Rear half of a toy robot's hollow left arm, 100,000 a year. The child swings the arm 60° each way, and it must stay put. Origin on the pivot axis at the body's side; x outward, y back, z up, in mm.
- Front half: meets this one at y = 0. Wall 2.3, with a lip 1.2 high on its inner half. Posts 5.5 across, with 2.15 pilot holes, end there at x 19, z 4 and -31.
- Body: an eye of 19.3 diameter from x -4.2 to -0.6. Inside it, stop ribs stand 85° either side of straight down, from radius 12 outward.
- Greased rubber ring, 17 × 1.5, to be squeezed 20 to 25% in the eye.
- Two 0.9 wires run from body to hand.
- Hand: a hook at x 19.7, 10 wide, its leg out to y 9.4, its foot to y 11, from z -45 to -43.4. It pulls down with 45 N.
- A child may force the claw, 70 below the axis, with 45 N against the stop.

The pivot sets most of this half. Its stub is 19 mm across, with a ring groove of 17 mm: the gap to the eye is 1.15 mm, so the 1.5 mm ring is squeezed by 23%. An 8 mm bore on the axis passes the wires.

Inside the body a 23 mm flange keeps the arm in. Its lug spans 25° from straight down, 15 mm in radius, and meets the rear rib after exactly 60°. At the stop it bears 45 × 70 / 13.5 = 233 N on about 3 × 3 mm, or 26 MPa. ABS yields at about 42, and it moulds the whole half in one shot.

The wall is 2.3 mm, rebated for the front half's lip. Two 8.2 mm tubes reach 1.2 mm over the posts and hold 2.6 mm tapping screws, sunk in wells. At the wrist, a 1.7 mm shelf catches the hook.

The notch where the arm leaves the shoulder isn't in this sum. It should be pulled on a first moulding.

The model, in build123d:

```python
"""Left arm rear."""

from functools import cache
from math import acos, cos, radians, tan
from build123d import *

FRONT, REAR = -1, 1
WALL, ARM_WALL, DRAFT, CORE_DRAFT = 1.8, 2.3, 1, 0.6
FAR = 60  # reaches through any shell
PLAY = 0.1
LIP_H = 1.2  # the lip at the seams takes the inner half of the wall
SCREW_D = 2.6
PILOT_D = 2.15
POST_D = 5.5
TUBE_D = 8.2
WELL_D = 5.6
SCREW_PLAY = 0.25
SOCKET_H = 1.2
ARM_SCREWS = [(19, 4, 0, 14), (19, -31, 0, 11.5)]
BARREL = [(30.2, 0, 0), (29.2, 17.9, 11), (11, 17.2, 40), (0.8, 15, 2.2), (0.3, 0, 0)]
UPPER_ARM = [(7.4, -27, 2), (30.2, -27, 2), (29.2, 2, 3), (8, 2, 3)], [(16.5, -24, 1), (21.5, -24, 1), (21.5, -2, 1), (16.5, -2, 1)], (12.6, 12.6), 0.9, 0.08
FOREARM = [(9, -46.6, 1), (30.4, -46.6, 1), (32, -35, 30), (30.9, -18.5, 1), (6.7, -22, 1), (6.4, -35, 30)], [(16, -44.5, 0.5), (23, -44.5, 0.5), (23.4, -35, 20), (23, -21.5, 0.5), (15, -23, 0.5), (14.8, -35, 20)], (14, 14), 1.1, 0.2
WRIST_X, WRIST_Z = 19.7, -47
WRIST_BAND = [(8.5, WRIST_Z, 0.6), (30.9, WRIST_Z, 0.6), (31.2, -44.2, 0.6), (8.2, -44.2, 0.6)], [(16, -46.3, 0.3), (23.4, -46.3, 0.3), (23.4, -44.9, 0.3), (16, -44.9, 0.3)], (13.6, 13.6), 1.15, 0.2
ELBOW, ELBOW_Z = [(32.5, 0, 0), (32.3, 4.5, 0.8), (28.8, 4.7, 0), (28.8, 0, 0)], -21
STUB_D = 19
STUB_L = 4.5
STUB_BORE = 8
FLANGE_D = 23
FLANGE_T = 3.5
RING_ID = 17
RING_X = -2.2
RING_GROOVE_W = 2
LUG_R = 15
LUG_ANGLE = 25
MOUTH_Y = 7.8
HOOK_W = 10
HOOK_T = 1.6
HOOK_Z = 2


def oblong(w, h, r=0, x=0, z=0):
    return [(x + i * w / 2, z + k * h / 2, r) for i, k in ((-1, -1), (1, -1), (1, 1), (-1, 1))]


def bends(corners):
    """Each corner with its radius, the ways in and out, and the angle that it turns by."""
    points = [Vector(x, z) for x, z, _ in corners]
    for k, point in enumerate(points):
        into, out = (point - points[k - 1]).normalized(), (points[(k + 1) % len(points)] - point).normalized()
        yield point, corners[k][2], into, out, acos(min(into.dot(out), 1)) * (1 if into.cross(out).Z > 0 else -1)


def shrunk(corners, by):
    """The outline moved inward."""
    moved = []
    for point, r, into, out, turn in bends(corners):
        point += Vector(0, 0, 1).cross(into + out) * (by / (1 + cos(turn)))
        moved.append((point.X, point.Y, r and max(r - by * (1 if turn > 0 else -1), min(r, 0.2))))
    return moved


def spans(corners):
    """The outline's arcs and lines in turn, each as its control points with their weights."""
    arcs = [[(p - a * r * tan(abs(t) / 2), 1), (p, cos(t / 2)), (p + b * r * tan(abs(t) / 2), 1)] for p, r, a, b, t in bends(corners)]
    return [span for arc, after in zip(arcs, arcs[1:] + arcs[:1]) for span in (arc, [arc[2], after[0]])]


def outline(corners):
    """The outline as a face on the XY plane."""
    edges = []
    for span in spans(corners):
        (a, _), (b, _) = span[0], span[-1]
        if (b - a).length > 1e-6:
            edges.append(Edge.make_tangent_arc(a, span[1][0] - a, b) if len(span) == 3 else Edge.make_line(a, b))
    return Face(Wire(edges))


def level(y):
    """The sketch plane at y, with x to the right and z up."""
    return Plane.XZ.offset(-y)


def prism(corners, start, end, draft=DRAFT, plane=level):
    """The outline drawn from start to end along y, or along x on Plane.YZ.offset. It narrows by the draft, or widens if that is negative."""
    ends = (corners, start), (shrunk(corners, abs(end - start) * tan(radians(draft))), end)
    return Solid.make_loft([plane(at) * outline(c).outer_wire() for c, at in ends], ruled=True)


def rod(d, start, way, length, draft=0):
    """A round bar, d across at its start, that widens by the draft."""
    plane = Plane(start, z_dir=way)
    return Solid.make_cone(d / 2, d / 2 + length * tan(radians(draft)), length, plane) if draft else Solid.make_cylinder(d / 2, length, plane)


def pilot(d, mouth, way, depth, draft=CORE_DRAFT):
    """A cored hole with a lead-in."""
    return rod(d, mouth, way, depth, -draft) + rod(d + 0.7, mouth, way, 0.7, -35)


def pillow(block, side=FRONT, inset=0, start=0, past=0):
    """A conic loft from the outline at the parting to the face. With an inset it is the room inside, which may run past the parting."""
    base, face, depths, full, lean = block
    base, face = shrunk(base, inset), shrunk(face, 0.7 * inset)
    waist = [tuple(a + lean * (b - a) for a, b in zip(p, q)) for p, q in zip(base, face)]
    near, far = side * (start - past), side * (start + depths[side == REAR] - inset)
    skin = []
    for rows in zip(spans(base), spans(waist), spans(face)):
        points = [[(p.X, y, p.Y) for p, _ in row] for row, y in zip(rows, (near, far, far))]
        skin.append(Face.make_bezier_surface(points, [[w * k for _, w in row] for row, k in zip(rows, (1, full, 1))]))
    return Solid(Shell([*skin, level(near) * outline(base), level(far) * outline(face)]))


def across(profile):
    """The whole section of a round form, from the half above its axis."""
    return [*profile, *((x, -r, corner) for x, r, corner in reversed(profile[1:-1]))]


def turned(profile, inset=0, side=FRONT):
    """A profile (x, radius, corner) turned about x, from axis to axis. Its seam lies away from that side."""
    section = outline(shrunk(across(profile), inset)[: len(profile)])
    return Solid.revolve(section.rotate(Axis.X, 90 + 90 * side), 360, Axis.X)


def box(x0, x1, y0, y1, z0, z1):
    return Solid.make_box(abs(x1 - x0), abs(y1 - y0), abs(z1 - z0), Plane((min(x0, x1), min(y0, y1), min(z0, z1))))


def slab(y0, y1):
    return box(-150, 150, y0, y1, -150, 250)


def beyond(side, y=0):
    """All that lies on that side of y."""
    return slab(y, side * 150)


def seam(outlines, inset, y0, y1, gaps=()):
    """All inside the outlines at the parting, less the gaps, from y0 to y1."""
    faces = [outline(shrunk(corners, inset)) for corners in outlines]
    sheet = faces[0].fuse(*faces[1:]).cut(*(outline(gap) for gap in gaps))
    return Solid.extrude(level(y0) * sheet.face(), (0, y1 - y0, 0))


def lip(outlines, gaps, wall=WALL):
    return seam(outlines, (wall + PLAY) / 2, 0, LIP_H, gaps)


def rebate(outlines, gaps, wall=WALL):
    band = seam(outlines, (wall - PLAY) / 2, -1, LIP_H + PLAY) - seam(outlines, WALL + 1, -2, 2)
    return band.cut(*(prism(shrunk(gap, 2 * PLAY), -2, 2, 0) for gap in gaps))


def bosses(screws, side):
    """Posts in a front half, tubes in a rear half."""
    if side == FRONT:
        return [rod(POST_D, (x, y, z), (0, -1, 0), FAR, CORE_DRAFT) for x, z, y, _ in screws]
    return [rod(TUBE_D, (x, y - SOCKET_H, z), (0, 1, 0), 1.5 * FAR, CORE_DRAFT) for x, z, y, _ in screws]


def noses(screws):
    """The ends of the tubes that reach into the front half, each with a socket for its post."""
    return [(tube & beyond(FRONT)) - rod(POST_D + 2 * PLAY, (x, y, z), (0, -1, 0), 2, 8) for tube, (x, z, y, _) in zip(bosses(screws, REAR), screws)]


def wells(screws):
    """The counterbores that the screws go in by."""
    return [rod(WELL_D, (x, y + WALL, z), (0, 1, 0), 1.5 * FAR, CORE_DRAFT) for x, z, y, _ in screws]


def screw_holes(screws, side):
    if side == FRONT:
        return [pilot(PILOT_D, (x, y, z), (0, -1, 0), depth) for x, z, y, depth in screws]
    return [well + rod(SCREW_D + SCREW_PLAY, (x, y - 1, z), (0, 1, 0), 4) for well, (x, z, y, _) in zip(wells(screws), screws)]


ARM_SEAM = [across(BARREL), UPPER_ARM[0], FOREARM[0]]
ARM_SEAM_GAPS = [oblong(12, FLANGE_D + 2, 0, -1), oblong(40, 10, 0, WRIST_X, WRIST_Z)]


def arm_form(side, inset=0, past=0):
    with BuildPart() as form:
        add(turned(BARREL, inset, side) & beyond(side, -side * past))
        for block in (UPPER_ARM, FOREARM) if inset else (UPPER_ARM, FOREARM, WRIST_BAND):
            add(pillow(block, side, inset, past=past))
        if not inset:
            add((Pos(0, 0, ELBOW_Z) * turned(ELBOW, 0, side)) & beyond(side))
    return form.part


def arm_openings(side):
    """The stub's bore for the wires, and the slot for the hand's hooks."""
    slot = prism(oblong(HOOK_W + 3 * PLAY, 4, 0, WRIST_X, WRIST_Z + 1.8), -side, side * (MOUTH_Y + HOOK_T + PLAY), CORE_DRAFT)
    return [rod(STUB_BORE, (-STUB_L - FLANGE_T - 0.5, 0, 0), (1, 0, 0), STUB_L + FLANGE_T + 2 * ARM_WALL), slot]


def hook_room(side, more=0):
    return prism(oblong(HOOK_W + 1 + 2 * more, 3 + 2 * more, 0, WRIST_X, WRIST_Z + HOOK_Z + 1.2), -2 * side, side * (MOUTH_Y + 2 * HOOK_T + 0.2 + more))


def arm_half(side):
    end, near, far = -STUB_L - FLANGE_T, RING_X + RING_GROOVE_W / 2, RING_X - RING_GROOVE_W / 2
    steps = [(1.5, 0), (1.5, STUB_D), (near + 0.1, STUB_D), (near, RING_ID), (far, RING_ID), (far - 0.1, STUB_D), (-STUB_L, STUB_D), (-STUB_L - 0.2, 2 * LUG_R), (end + 0.35, 2 * LUG_R), (end, STUB_BORE - 1), (end, 0)]
    wedge = [(0, 0, 0), *((k * FAR * tan(radians(LUG_ANGLE)), -FAR, 0) for k in (-1, 1))]
    with BuildPart() as stub:
        add(turned([(x, d / 2, 0) for x, d in steps], 0, side))
        add(rod(FLANGE_D, (-10, 0, 0), (1, 0, 0), 20) + prism(wedge, -10, 10, 0, Plane.YZ.offset), mode=Mode.INTERSECT)
        add(beyond(-side), mode=Mode.SUBTRACT)
    with BuildPart() as room:
        add(arm_form(side, ARM_WALL, 2))
        add(hook_room(side))
        add(bosses(ARM_SCREWS, side), mode=Mode.SUBTRACT)
    with BuildPart() as half:
        add(arm_form(side))
        add(stub.part)
        if side == FRONT:
            add(lip(ARM_SEAM, ARM_SEAM_GAPS, ARM_WALL))
        add(room.part, mode=Mode.SUBTRACT)
        add(arm_openings(side), mode=Mode.SUBTRACT)
    return half.part


@cache
def make_left_arm_rear():
    with BuildPart() as arm:
        add(arm_half(REAR))
        add(noses(ARM_SCREWS))
        add(rebate(ARM_SEAM, ARM_SEAM_GAPS, ARM_WALL), mode=Mode.SUBTRACT)
        add(screw_holes(ARM_SCREWS, REAR), mode=Mode.SUBTRACT)
    return arm.part


result = make_left_arm_rear()
```
